We need the spur wheel that turns a robot's forearm. It sits on the hollow iron forearm tube and is driven by a hardened pinion: 20 teeth, module 2, 20° pressure angle, centre distance 92 mm.

Measure from the tube's shoulder back towards the elbow. The seat is 85.06 mm across from 0 to 19 mm, over a bore of 52 to 56 mm. A key 8 mm wide stands 3 mm proud of it from 0.5 to 18.5 mm. An M80 thread follows, from 19 to 39 mm, for a locknut 15 mm wide. The pinion's teeth lie from 0 to 24 mm. In front of the shoulder, a 1 mm shim, 90 mm inside and 110 mm outside, parts the wheel from a taper bearing's cone.

Peak torque is 450 N·m, at up to 42 rpm, in oil. The wheel must come off again when bearings are changed. 1,500 a year.

The centre distance fixes 72 teeth. At peak torque they carry 450 / 0.072 = 6,250 N. With a face 21 mm wide, the root sees 6,250 / (21 × 2 × 0.43) = 346 MPa, so I use 16MnCr5, hobbed, case-hardened and ground.

The 85 mm bore is a shrink fit with 0.06 mm of interference. At about 30 MPa and a friction of 0.15 it holds some 970 N·m, so the key only sets the angle.

The wheel is 23 mm long and stands 4 mm past the seat, so the locknut pulls on the wheel and not on the tube's step. A boss 108 mm across and 2 mm high meets the shim and keeps the toothed disc 3 mm from the bearing.

A shrunk wheel doesn't slide off by hand. Three M8 threads at a radius of 59 mm take a puller; they pass just outside the boss and leave 6.5 mm to the tooth roots.

CAD program (build123d, mm):

```python
"""Wheel 4, which turns the forearm. z = 0 is the face that the locknut meets; z runs forward to the tube's shoulder, at z = 23."""

import math
from collections import namedtuple
from build123d import *

Flat = namedtuple("Flat", "way at size stock corner", defaults=(0,))  # a milled face or pocket: its middle, its two sides, the metal above it
Bore = namedtuple("Bore", "way at d depth cored fit sealed", defaults=(0, True, False))  # a round seat from its mouth; cored: its diameter as cast; sealed: an O-ring is pushed in
Holes = namedtuple("Holes", "way spots d depth kind head", defaults=("drill", None))  # kind: drill, ream, jig ream, tap, fine; head: (d, height) of the counterbore
Slot = namedtuple("Slot", "way at depth angle")  # for a dowel that only clocks, from its mouth; angle: of the line to the pilot or dowel that locates
Groove = namedtuple("Groove", "way level path")  # milled for a 2 mm O-ring; path: its middle line, a diameter or an outline
Round = namedtuple("Round", "outside inside grooves", defaults=((), ()))  # a turned piece: steps of (d, length) from z = 0; grooves (d, z, width)
Teeth = namedtuple("Teeth", "count start width backlash")


def ring(radius, angles, centre=(0, 0)):
    return [(centre[0] + radius * math.cos(math.radians(a)), centre[1] + radius * math.sin(math.radians(a))) for a in angles]


def evenly(count, first=0, step=None):
    return [first + k * (step or 360 / count) for k in range(count)]


def four(u, v, centre=(0, 0)):
    return [(centre[0] + a * u, centre[1] + b * v) for a, b in ((-1, -1), (1, -1), (1, 1), (-1, 1))]


def rect(u0, u1, v0, v1, radius=0):
    return [(u0, v0, radius), (u1, v0, radius), (u1, v1, radius), (u0, v1, radius)]


def inset(points, by):
    """An anticlockwise outline, moved inward."""
    out = []
    for before, (u, v, *radius), after in zip(points[-1:] + points[:-1], points, points[1:] + points[:1]):
        a, b = (Vector(u, v) - Vector(*before[:2])).normalized(), (Vector(*after[:2]) - Vector(u, v)).normalized()
        shift = (a + b) * (by / (1 + a.dot(b)))
        out.append((u - shift.Y, v + shift.X, sum(radius) and max(sum(radius) - by * math.copysign(1, a.cross(b).Z), 2)))
    return out


def length_of(steps):
    return sum(length for _, length in steps)


def on(axis, level, spots):
    """Spots (y, z), (x, z) or (x, y) on the plane across that axis."""
    return [{"X": (level, u, v), "Y": (u, level, v), "Z": (u, v, level)}[axis] for u, v in spots]


LEAD_IN = 0.5
SEAL_LEAD, SEAL_ANGLE = 3.5, math.radians(20)  # the taper that leads an O-ring into a bore
SLIP = 0.04
DOWEL_SLOT = 8 + SLIP, 10  # width and length
ZERO_MARK = 3, 1  # a drilled dimple; two stand side by side when their axis is at 0
DRILL_POINT, MARK_POINT = 140, 118
GROOVE = (2.5, 1.6)
PITCH = {3: 0.5, 4: 0.7, 5: 0.8, 6: 1, 8: 1.25, 10: 1.5, 12: 1.75, 16: 2}
FINE_PITCH = {12: 1.5, 16: 1, 20: 1, 25: 1.5, 80: 2}
KEYWAY = {5: (5, 3, 2.3), 6: (6, 3.5, 2.8), 8: (7, 4, 3.3), 10: (8, 5, 3.3)}  # DIN 6885: key height, depth in the shaft, depth in the hub
SPLINE = 6, 18, 22, 5  # ISO 14: splines, inner and outer diameter, width
MODULE, PRESSURE = 2, math.radians(20)  # all spur gears
BACKLASH = 0.01
ELBOW_TEETH = {4: (20, 72), 5: (22, 67), 6: (20, 42)}  # pinion, wheel; each pinion passes clear of the wheels behind its own
Gear = namedtuple("Gear", "blank teeth keyway holes")
SET_SCREW, CHIP_ROOM = (5, 6), 11  # chip room: of a blind bore, beyond its splines


def spur(count, width, bore, keyway, before=(), after=(), screw=0, blind=0, backlash=BACKLASH):
    """before, after: the hub's steps on each side of the teeth; keyway: its width, or None for splines; screw: where a set screw stands."""
    outside = [*before, (MODULE * (count + 2), width), *after]
    hub = [*before, *after][0][0] / 2
    return Gear(Round(outside, [(bore, blind), (0, length_of(outside) - blind)] if blind else [(bore, length_of(outside))]), Teeth(count, length_of(before), width, backlash), keyway,
                [Holes("-X", [(-hub, 0, screw)], SET_SCREW[0], hub - bore / 2 + 2, "tap")] if screw else [])


PULLER_HOLES = Holes("-Z", on("Z", 0, ring(59, evenly(3, 60))), 8, 24, "tap")  # a puller draws wheel 4 off the tube by them; then its key lifts out
WHEELS = {4: spur(ELBOW_TEETH[4][1], 21, 85, 8, after=[(108, 2)])._replace(holes=[PULLER_HOLES]),
          5: spur(ELBOW_TEETH[5][1], 16, 35, 6, after=[(46, 3)]), 6: spur(ELBOW_TEETH[6][1], 12, 17 + SLIP, 5, [(21, 1.5), (28, 3.5)])}
WAYS = {"+X": Vector(1, 0, 0), "-X": Vector(-1, 0, 0), "+Y": Vector(0, 1, 0), "-Y": Vector(0, -1, 0), "+Z": Vector(0, 0, 1), "-Z": Vector(0, 0, -1)}


def facing(way, at=(0, 0, 0)):
    return Plane(at, x_dir=(0, 1, 0) if way[1] == "X" else (1, 0, 0), z_dir=WAYS[way])


def corners(points):
    """Each corner (u, v, radius) of a closed outline as (start, middle, end, radius); the radius is negative at a right turn."""
    out = []
    for before, (u, v, *radius), after in zip(points[-1:] + points[:-1], points, points[1:] + points[:1]):
        here = Vector(u, v)
        a, b = (Vector(*before[:2]) - here).normalized(), (Vector(*after[:2]) - here).normalized()
        r, half = sum(radius), math.radians(a.get_angle(b)) / 2
        spots = [here + a * (r / math.tan(half)), here + (a + b).normalized() * (r / math.sin(half) - r), here + b * (r / math.tan(half))] if r else [here] * 3
        out.append((*[(p.X, p.Y) for p in spots], math.copysign(r, b.cross(a).Z)))
    return out


def outline(points, axis="Z", level=0):
    """The face within a rounded outline, across an axis."""
    turns, edges = corners(points), []
    for (start, middle, end, radius), following in zip(turns, turns[1:] + turns[:1]):
        if radius:
            edges.append(Edge.make_three_point_arc(*on(axis, level, [start, middle, end])))
        edges.append(Edge.make_line(*on(axis, level, [end, following[0]])))
    return Face(Wire(edges))


def turned(profile, way="+Z", at=(0, 0, 0), mode=Mode.ADD):
    """Revolves a profile of (radius, height, corner radius)."""
    revolve(facing(way, at) * outline(profile, "Y"), Axis(at, WAYS[way]), mode=mode)


def prism(points, axis, start, end, mode=Mode.ADD):
    extrude(outline(points, axis, start), end - start, dir=WAYS["+" + axis], mode=mode)


def hole_profile(holes):
    """A thread is plain to its depth, with the tap drill's hole beyond; a reamed hole likewise."""
    r, pitch = holes.d / 2, {"tap": PITCH, "fine": FINE_PITCH}.get(holes.kind, {}).get(holes.d, 0)
    core, run_out = (r - pitch / 2, 2.5 * pitch) if pitch else (r - 0.1, 1) if holes.kind == "ream" else (r, 0)
    core = round(2 * core + 0.01, 1) / 2
    top = [(0, holes.head[1]), (holes.head[0] / 2, holes.head[1]), (holes.head[0] / 2, 0)] if holes.head else [(0, 0)]
    below = [(core, -holes.depth), (core, -holes.depth - run_out)] if run_out else []
    tip = MARK_POINT if holes.d == ZERO_MARK[0] else DRILL_POINT
    return [*top, (r, 0), (r, -holes.depth), *below, (0, -holes.depth - run_out - core / math.tan(math.radians(tip / 2)))]


def middle_line(groove, by=0):
    """The face within a groove's middle line, moved inward."""
    axis = groove.way[1]
    if isinstance(groove.path, list):
        return outline(inset(groove.path, by), axis, groove.level)
    return Face(Wire.make_circle(groove.path / 2 - by, facing(groove.way, *on(axis, groove.level, [(0, 0)]))))


def slot_plane(slot):
    """A slot's mouth, with x along it."""
    return Plane(slot.at, x_dir=on(slot.way[1], 0, ring(1, [slot.angle]))[0], z_dir=WAYS[slot.way])


def slot_room(slot):
    width, length = DOWEL_SLOT
    with BuildPart(mode=Mode.PRIVATE) as room:
        with BuildSketch(slot_plane(slot).offset(-LEAD_IN)) as section:
            SlotOverall(length, width)
        extrude(section.sketch, LEAD_IN - slot.depth)
        extrude(section.sketch, LEAD_IN, taper=-45)
    return room.part


def machine(cuts):
    """Mills, bores, drills and taps the part that is being built."""
    tools = {Bore: [], Holes: []}
    for cut in cuts:
        if isinstance(cut, Flat):
            floor = outline([(*spot, cut.corner) for spot in four(cut.size[0] / 2, cut.size[1] / 2)])
            add(facing(cut.way, cut.at) * Solid.extrude(floor, (0, 0, cut.stock)), mode=Mode.SUBTRACT, clean=False)
        elif isinstance(cut, Groove):
            outer, inner = (Solid.extrude(middle_line(cut, side * GROOVE[0] / 2), WAYS[cut.way] * -GROOVE[1]) for side in (-1, 1))
            add(outer - inner, mode=Mode.SUBTRACT, clean=False)
        elif isinstance(cut, Slot):
            add(slot_room(cut), mode=Mode.SUBTRACT, clean=False)
        elif isinstance(cut, Bore):
            r = cut.d / 2
            mouth = [(r + SEAL_LEAD * math.tan(SEAL_ANGLE), 0), (r, -SEAL_LEAD)] if cut.sealed else [(r + LEAD_IN, 0), (r, -LEAD_IN)] if cut.fit else [(r, 0)]
            tools[Bore].append(facing(cut.way, cut.at) * Solid.revolve(outline([(0, 0), *mouth, (r, -cut.depth), (0, -cut.depth)], "Y"), 360, Axis.Z))
        else:
            tools[Holes] += [facing(cut.way, spot) * Solid.revolve(outline(hole_profile(cut), "Y"), 360, Axis.Z) for spot in cut.spots]
    for some in filter(None, tools.values()):
        add(some, mode=Mode.SUBTRACT, clean=False)


def stepped(steps, side, start=0):
    """The (radius, z) line of a stepped shaft (side 1) or bore (side -1), with a lead-in chamfer on each edge that stands out."""
    line, z, radii = [], start, [-1000 * side, *(d / 2 for d, _ in steps), -1000 * side]
    for before, r, after, (_, length) in zip(radii, radii[1:], radii[2:], steps):
        first, last = (r and (r - other) * side > LEAD_IN + 0.1 for other in (before, after))
        line += [(r - side * LEAD_IN, z), (r, z + LEAD_IN)] if first else [(r, z)]
        z += length
        line += [(r, z - LEAD_IN), (r - side * LEAD_IN, z)] if last else [(r, z)]
    return line


def lathe(piece, start=0):
    turned(stepped(piece.outside, 1, start) + stepped(piece.inside or [(0, length_of(piece.outside))], -1, start)[::-1])
    for d, z, width in piece.grooves:
        turned(rect(d / 2, d / 2 + 3, z, z + width), mode=Mode.SUBTRACT)


def hub_keyway(bore, width, start, end):
    prism(rect(0, bore / 2 + KEYWAY[width][2], -width / 2, width / 2), "Z", start, end, Mode.SUBTRACT)


def splines(play=0):
    """The outline of a hub's splines, or with play, of the shaft's."""
    count, inner, outer, width = SPLINE
    rib = [(inner / 2 - 1, -1), (outer / 2 - play, -1), (outer / 2 - play, 1), (inner / 2 - 1, 1)]
    return [tuple(Vector(r, side * (width - play) / 2).rotate(Axis.Z, angle))[:2] for angle in evenly(count) for r, side in rib]


def involute(base, r):
    angle = math.acos(min(1, base / r))
    return math.tan(angle) - angle


def gap_between(flank, base, root, tip):
    """The gap between two involute teeth; flank(r, side) is the angle of each."""
    def spot(r, side):
        return ring(r, [math.degrees(flank(r, side))])[0]
    foot = base if base > root + 0.3 else root
    edges = [Edge.make_three_point_arc(*[spot(foot + (tip - foot) * part, s) for part in arc]) for arc in ((0, 0.15, 0.35), (0.35, 0.65, 1)) for s in (-1, 1)]
    edges += [Edge.make_line(spot(root, -1), spot(root, 1)), *[Edge.make_line(spot(tip, s), spot(tip + 2, 0)) for s in (-1, 1)]]
    edges += [Edge.make_line(spot(root, s), spot(foot, s)) for s in (-1, 1) if foot > root]
    return Face(Wire(edges))


def tooth_gap(module, pitch, backlash, shift=0):
    """The gap on +x between two teeth of 20 degrees, on a pitch circle of that radius."""
    base, width = pitch * math.cos(PRESSURE), module * (math.pi / 2 - 2 * shift * math.tan(PRESSURE)) + backlash
    return gap_between(lambda r, side: side * (width / 2 / pitch - involute(base, pitch) + involute(base, r)), base, pitch + (shift - 1.25) * module, pitch + (shift + 1.1) * module)


def hob(teeth):
    """Spur teeth, one of them on +x."""
    gap = Pos(0, 0, teeth.start) * Solid.extrude(tooth_gap(MODULE, MODULE * teeth.count / 2, teeth.backlash), (0, 0, teeth.width))
    add([Rot(0, 0, angle) * gap for angle in evenly(teeth.count, 180 / teeth.count)], mode=Mode.SUBTRACT, clean=False)


gear = WHEELS[4]

bore, depth = gear.blank.inside[0]
with BuildPart() as part:
    lathe(gear.blank)
    if gear.keyway:
        hub_keyway(bore, gear.keyway, 0, depth)
    else:
        prism(splines(), "Z", 0, depth - CHIP_ROOM, Mode.SUBTRACT)
    machine(gear.holes)
    hob(gear.teeth)

result = part.part
```
